- Holds one end of all 348 cells in a battery module; a second one, facing it, holds the other end. 60,000 a year.
- Cells: up to 18.5 × 65.4 mm, plus a 0.25 mm ring on the plus end; glued in.
- Datum: x from the module's gas side, y from mid-height. Twelve groups centred at x 52 to 332 in steps of 56, y ±116. Each has columns of 10, 9 and 10 cells, 17.5 apart, at 20.2 pitch.
- The frame's seats for the two holders are 33.7 apart. Screws of 4.2 mm at x 52, 164, 332, y 0 and ±214. Room: x 4 to 361.8, y ±221.
- Posts of 10.8 mm pass at (35, 0), (216, 0), (220, ±214). Two more stand in corners of the room, at (11.5, ±214), and must be cleared.
- Copper collectors lie on the outer face and are welded to the cells. Neighbours differ by 8.4 V and must not touch or be fitted reversed.
- Sense wires and hot gas run along y 0. Thermistors of 3 mm touch cells at (164, 24.5) and (220, -24.5).

With 348 identical pockets, moulding is the only sensible route. Glass-filled V-0 nylon insulates and resists flame.

Each pocket is 16 mm deep and ends in a 1.1 mm lip. The room between facing lips is 33.7 + 2 × 16 = 65.7 mm, just over the longest cell with its ring (65.65). The bore is 18.6 mm at the lip and opens by 0.5° of draft to a 19.7 mm lead-in, so there is room for adhesive. A 13 mm window in the lip lets the weld tab in and the gas out.

Triangular and square cores between the pockets keep the walls even. A 2 mm flange joins the two fields and carries the nine screws. The trough between them, at least 28 mm wide, takes wires and gas.

Ribs 2 mm high stand between neighbouring collectors. Locating pegs sit in different rows on plus and minus groups, so a reversed collector does not fit.

CAD program (CadQuery, mm):

```python
"""Cell holder. Two fields of pockets on a flange; the trough between them takes the sense wires, and leads gas to the vented edge."""

import cadquery as cq
from math import radians, tan

HEIGHT = 450
SCREW_Y = 214
PAD_SCREWS = [(x, s * SCREW_Y) for x in (11.5, 220, 417) for s in (1, -1)]
BOSS_SCREWS = [(35, 0), (216, 0), (371, 0)]
CELL_D = 18.4
CELL_PITCH, COLUMN_PITCH, GROUP_PITCH = 20.2, 17.5, 56
GROUP_X, GROUP_Y = [52 + k * GROUP_PITCH for k in range(6)], 116
GROUP = [(column * COLUMN_PITCH, (k - (count - 1) / 2) * CELL_PITCH)
         for column, count in ((-1, 10), (0, 9), (1, 10)) for k in range(count)]
PLUS_GROUPS, MINUS_GROUPS = ([(x, s * (-1) ** k * GROUP_Y) for k, x in enumerate(GROUP_X)] for s in (1, -1))
POCKET_DEPTH = 16
LIP_T = 1.1
HOLDER_T = 2
CORE_DRAFT = 3
DRAFT = 0.6
HOLDER_SCREWS = [(GROUP_X[k], y) for k in (0, 2, 5) for y in (SCREW_Y, 0, -SCREW_Y)]
POCKET_D, POCKET_WALL, POCKET_DRAFT, WINDOW_D, MOUTH_D, MOUTH_DEPTH = 18.6, 1.6, 0.5, 13, 19.7, 1
SMALL_CORE_D, LARGE_CORE_D = 4, 10.5  # across the corners
FLANGE_FROM, FLANGE_TO, FLANGE_W, POST_HOLE_D, HOLDER_HOLE_D = 19, 361, 441, 11.6, 5.2
PEG_D = 3
PEG_TIP_D = 2.2
PEG_H = 2
PLUS_PEGS, MINUS_PEGS = ([(s * 2 * COLUMN_PITCH / 3, s * row * CELL_PITCH) for s in (1, -1)] for row in (3, 4))  # a reversed collector does not fit
FENCE = (24, 2)
FENCES = 4
FENCE_PITCH = 48
PROBE_D = 3
PROBE_SLOT = (3.4, 4)
PROBE_Y = GROUP_Y - 4 * CELL_PITCH - (CELL_D + PROBE_D) / 2
PROBES = [(GROUP_X[2], PROBE_Y), (GROUP_X[3], -PROBE_Y)]  # one in the middle of each row


def cell_places(centres):
    return [(cx + x, cy + y) for cx, cy in centres for x, y in GROUP]


def peg_places(plus, minus):
    return [(cx + x, cy + y) for centres, pegs in ((plus, PLUS_PEGS), (minus, MINUS_PEGS)) for cx, cy in centres for x, y in pegs]


def field_plan(wall):
    """The scalloped outline round one row of groups."""
    tubes = cq.Sketch().push(cell_places([(x, GROUP_Y) for x in GROUP_X])).circle(POCKET_D / 2 + wall).reset().clean()
    return cq.Sketch().face(tubes.faces().val().outerWire()).vertices().fillet(HOLDER_T).reset()


def pocket():
    """The room for one cell end: lead-in, drafted bore, and the window in the lip."""
    throat, top = POCKET_D / 2 + (POCKET_DEPTH - MOUTH_DEPTH) * tan(radians(POCKET_DRAFT)), POCKET_DEPTH + LIP_T
    return (
        cq.Workplane("XZ")
        .polyline([(0, 0), (MOUTH_D / 2, 0), (throat, MOUTH_DEPTH), (POCKET_D / 2, POCKET_DEPTH), (WINDOW_D / 2, POCKET_DEPTH),
                   (WINDOW_D / 2, top), (0, top)])
        .close()
        .revolve(360, (0, 0, 0), (0, 1, 0))
        .val()
    )


def core_pin(d, sides):
    return cq.Workplane("XY").polygon(sides, d).extrude(POCKET_DEPTH, taper=POCKET_DRAFT).val()


face, groups = cq.Plane.XY(origin=(0, 0, POCKET_DEPTH + LIP_T)), PLUS_GROUPS + MINUS_GROUPS
rows, borders = [y for x, y in GROUP if x == 0], [(x + GROUP_PITCH / 2, y) for x, y in groups if x < GROUP_X[-1]]
cells = [cq.Location((x, y, 0)) for x, y in GROUP]
small_cores = [cq.Location((0, 0, 0), (0, 0, 1), turn)
               * cq.Location((COLUMN_PITCH * (2 - k % 2) / 3, k * CELL_PITCH / 2, 0), (0, 0, 1), 180 * k)
               for turn in (0, 180) for k in range(1 - len(rows), len(rows))]
large_cores = [cq.Location((0, y, 0)) for y in rows]
patterns = ((pocket(), groups, cells), (core_pin(SMALL_CORE_D, 3), groups, small_cores), (core_pin(LARGE_CORE_D, 4), borders, large_cores))

field = (
    cq.Workplane("XY", origin=(0, 0, HOLDER_T))
    .placeSketch(field_plan(POCKET_WALL))
    .extrude(POCKET_DEPTH + LIP_T - HOLDER_T, taper=DRAFT)
)
holder = (
    cq.Workplane("XY")
    .box(FLANGE_TO - FLANGE_FROM, FLANGE_W, HOLDER_T, centered=(True, True, False))
    .edges("|Z")
    .fillet(HOLDER_T)
    .translate(((FLANGE_FROM + FLANGE_TO) / 2, 0, 0))
    .union(field)
    .union(field.mirror("XZ"))
)

# Ways through the flange for posts and screws, and seats for the thermistors
ways = (
    cq.Workplane("XY")
    .pushPoints([(x, y * HEIGHT / 2 / SCREW_Y) for x, y in PAD_SCREWS])
    .slot2D(HEIGHT - 2 * SCREW_Y + POST_HOLE_D, POST_HOLE_D, 90)
    .pushPoints(BOSS_SCREWS)
    .circle(POST_HOLE_D / 2)
    .pushPoints(HOLDER_SCREWS)
    .circle(HOLDER_HOLE_D / 2)
    .pushPoints(PROBES)
    .rect(*PROBE_SLOT)
    .extrude(POCKET_DEPTH + LIP_T)
)
holder = holder.cut(ways)

# Fences and pegs for the collectors
fences = (
    cq.Workplane(face)
    .pushPoints([(x, y + (k - (FENCES - 1) / 2) * FENCE_PITCH) for x, y in borders for k in range(FENCES)])
    .slot2D(*FENCE, 90)
    .extrude(PEG_H, taper=CORE_DRAFT)
)
peg = cq.Solid.makeCone(PEG_D / 2, PEG_TIP_D / 2, PEG_H)
pegs = (
    cq.Workplane(face)
    .pushPoints(peg_places(PLUS_GROUPS, MINUS_GROUPS))
    .eachpoint(lambda loc: peg.moved(loc), True)
)
holder = holder.union(fences).union(pegs)

# Pockets, and cores between them
rooms = [room.moved(cq.Location((x, y, 0)) * place) for room, centres, places in patterns for x, y in centres for place in places]
holder = holder.cut(cq.Compound.makeCompound(rooms))

result = holder
```
